A piston rod leaves an 8 bar air cylinder through the head. This part guides it and keeps the air in, both along the rod and around the part itself.

The rod is stainless, ground to 7.94 mm, and strokes 5 mm for millions of cycles. The head is aluminium and 26 mm through. From the pressure side it has a 14 mm seat, 7 mm deep, with a 20° lead-in, then a 10 H7 bore to the front. The bore's edge is chamfered to 10.4 mm.

At the end of each forward stroke the piston stops against the part's rear face through a soft washer of 14 mm outside diameter. The piston then loads it with 393 N toward the front.

The rod's seal wears and must be replaceable without disturbing the part's seat in the head. Grease is applied at assembly only. Quantity: 500 a year.

Brass runs well on a ground stainless rod and turns cleanly, so the bush is turned and reamed from C360 bar. The 10.03 mm shank is pressed into the head, and the collar sets its depth and takes the piston's stop load.

It fills the head's whole 26 mm, for the longest guide. A groove 4 mm long and 0.2 mm deep in the bore stores grease.

The rod seal, an 8 × 1.8 O-ring, sits in an 11.1 mm groove only 1.5 mm inside the rear face. It can be hooked out with the bush in place. The squeeze is about 12%, which keeps drag low.

A second O-ring, 12 × 1, seals the collar on a 12.4 mm step. A 20° ramp with R0.2 edges leads the ring on without cutting it. The ramp leaves a shoulder from 10.4 to 11.68 mm, 22 mm², so 393 N gives 18 MPa on the aluminium.

The part in FreeCAD (millimetres):

```python
"""Rod bush. It stays in the head when the rod seal is changed."""

from math import radians, tan

import FreeCAD as App
import Part
from FreeCAD import Vector

PRESS = 0.03
EDGE = 0.3  # broken edges and small lead-ins
GREASE_DEPTH = 0.2  # of the grease groove in the bore
PLATE_L = 7.5
TONGUE_L = 13.5
SPIGOT_L = 5
BUSH_GREASE_L = 4
ROD_D = 8
ROD_BUSH_D = 10
SEAT_D, SEAT_DEPTH, SEAT_PLAY = 14, 7, 0.1  # for its collar, in the head
BUSH_STEP_D, BUSH_STEP_L = 12.4, 1.5  # for the O-ring that seals the collar in its seat
STEP_LEAD = 0.6
RING_LEAD_ANGLE, RING_LEAD_R = 20, 0.2  # their slope and rounded edges, to ISO 3601-2
SEAL_GROOVE_D, SEAL_GROOVE_W, SEAL_LIP = 11.1, 2.4, 1.5  # the rod seal is hooked out over the lip
STEP_TOE_D = BUSH_STEP_D - 2 * STEP_LEAD * tan(radians(RING_LEAD_ANGLE))
HEAD_L = PLATE_L + TONGUE_L
SEAL_GROOVE_Z = SEAL_LIP + SEAL_GROOVE_W / 2
ROD_BUSH_L = SPIGOT_L + HEAD_L - SEAT_DEPTH


def rim(part, d, z):
    """The round edge of that diameter at that height."""
    return [e for e in part.Edges
            if isinstance(e.Curve, Part.Circle)
            and abs(2 * e.Curve.Radius - d) < 0.001
            and abs(e.Curve.Center.z - z) < 0.001]


def grease_groove(bore, length, z):
    """A store of grease in the middle of a bearing's bore."""
    return Part.makeCylinder(bore / 2 + GREASE_DEPTH, length, Vector(0, 0, z - length / 2))


def collared_bush(bore, d, length, collar_d, collar_length):
    """The collar bears on z = 0; the pressed shank points to +Z."""
    shank = Part.makeCylinder((d + PRESS) / 2, length)
    collar = Part.makeCylinder(collar_d / 2, collar_length, Vector(0, 0, -collar_length))
    hole = Part.makeCylinder(bore / 2, length + collar_length + 2, Vector(0, 0, -collar_length - 1))
    bush = shank.fuse(collar).cut(hole).removeSplitter()
    ends = [e for e in bush.Edges
            if abs(e.CenterOfMass.z + collar_length) < 0.001 or abs(e.CenterOfMass.z - length) < 0.001]
    bush = bush.makeChamfer(EDGE, ends)
    return bush.cut(grease_groove(bore, BUSH_GREASE_L, (length - collar_length) / 2))


bush = collared_bush(ROD_D, ROD_BUSH_D, ROD_BUSH_L, SEAT_D - SEAT_PLAY, SEAT_DEPTH)

# the O-ring's step, with its lead-in
step = Part.Face(Part.makePolygon([
    Vector(STEP_TOE_D / 2, 0, 0),
    Vector(BUSH_STEP_D / 2, 0, -STEP_LEAD),
    Vector(BUSH_STEP_D / 2, 0, -BUSH_STEP_L),
    Vector(SEAT_D / 2, 0, -BUSH_STEP_L),
    Vector(SEAT_D / 2, 0, 0),
    Vector(STEP_TOE_D / 2, 0, 0),
]))
bush = bush.cut(step.revolve(Vector(0, 0, 0), Vector(0, 0, 1), 360))
bush = bush.makeFillet(RING_LEAD_R, rim(bush, STEP_TOE_D, 0) + rim(bush, BUSH_STEP_D, -STEP_LEAD))

seal_groove = Part.makeCylinder(SEAL_GROOVE_D / 2, SEAL_GROOVE_W,
                                Vector(0, 0, SEAL_GROOVE_Z - SEAT_DEPTH - SEAL_GROOVE_W / 2))
result = bush.cut(seal_groove)
Part.show(result)
```
